Design the cover for a service opening in the sheet-metal front of a vacuum coater. Mains terminals lie behind it. Sizes are from the opening's centre.

- The opening is 560 wide and 262 high, in a flat 2 mm steel front that leans forward by 8°.
- M4 threads in the front: at -293, 0 and 293 across, 143 above and below.
- Only a tool may open it.
- An interlock switch cuts the high voltage when the cover is off. Its 7 mm plunger, 40 left and 110 below the centre, is pressed home when level with the front's outer face.
- Room on the front: 370 to the left, 335 to the right, 180 up and 160 down.
- The cover must be earthed through its fixings.
- Indoors. 25 a year.

The interlock plunger must be held level with the front's outer face, which is just where the back of a flat plate lies. So the hatch is a plain 2 mm sheet of DC01 steel, cut by laser and painted, with no folds and no striker for the switch.

At 610 x 312 it laps the opening by 25 on every side. That band covers the six threads and leaves 12 to 13 mm from each screw to the edge. The holes are 4.5 for M4. A screw at the middle of each long side halves the free length to 293, so the edge lies close to the front.

Six screws and no hinge or catch mean that it can't be opened without a tool. Their toothed washers bite through the paint and earth the plate. It weighs 3 kg, so it can be held in one hand while the first screw goes in. The corners are rounded to 3.

The model, in build123d:

```python
"""Hatch."""

from math import hypot
from build123d import *

SKIN = 2
HATCH_W = 610
HATCH_H = 312
HATCH_SCREWS = [(u, v) for u in (-293, 0, 293) for v in (-143, 143)]
X, Y, Z = Vector(1, 0, 0), Vector(0, 1, 0), Vector(0, 0, 1)


def corners(w, h, at=(0, 0), r=0):
    return [(at[0] + i * w / 2, at[1] + j * h / 2, r)[: 3 if r else 2] for i, j in ((-1, -1), (1, -1), (1, 1), (-1, 1))]


CUT = Mode.SUBTRACT
SKETCH_PLANES = {"x": (Plane.YZ, X), "y": (Plane.XZ, Y), "z": (Plane.XY, Z)}


def outline(points, plane=Plane.XY):
    """A sketch through (u, v) corners; a third number rounds that corner."""
    with BuildSketch(plane) as sketch:
        Polygon(*[p[:2] for p in points], align=None)
        for radius in sorted({p[2] for p in points if len(p) == 3}):
            fillet([corner for corner in sketch.vertices() if any(p[2:] == (radius,) and hypot(corner.X - p[0], corner.Y - p[1]) < 1e-4 for p in points)], radius)
    return sketch.sketch


def sketch_plane(axis, at):
    plane, way = SKETCH_PLANES[axis]
    return Plane(way * at, x_dir=plane.x_dir, z_dir=plane.z_dir)


def prism(points, start, end, axis="z", mode=Mode.ADD):
    """Extrudes an outline along an axis. Points are (y, z) along x, (x, z) along y and (x, y) along z."""
    extrude(outline(points, sketch_plane(axis, start)), end - start, dir=SKETCH_PLANES[axis][1], mode=mode)


def boss(d, start, end, at=((0, 0),), axis="z", mode=Mode.ADD):
    with BuildSketch(sketch_plane(axis, start)) as sketch:
        with Locations(*at):
            Circle(d / 2)
    extrude(sketch.sketch, end - start, dir=SKETCH_PLANES[axis][1], mode=mode)


def holes(d, start, end, at=((0, 0),), axis="z"):
    boss(d, start, end, at, axis, CUT)


with BuildPart() as part:
    prism(corners(HATCH_W, HATCH_H, r=3), 0, SKIN)
    holes(4.5, 0, SKIN, HATCH_SCREWS)

result = part.part
```
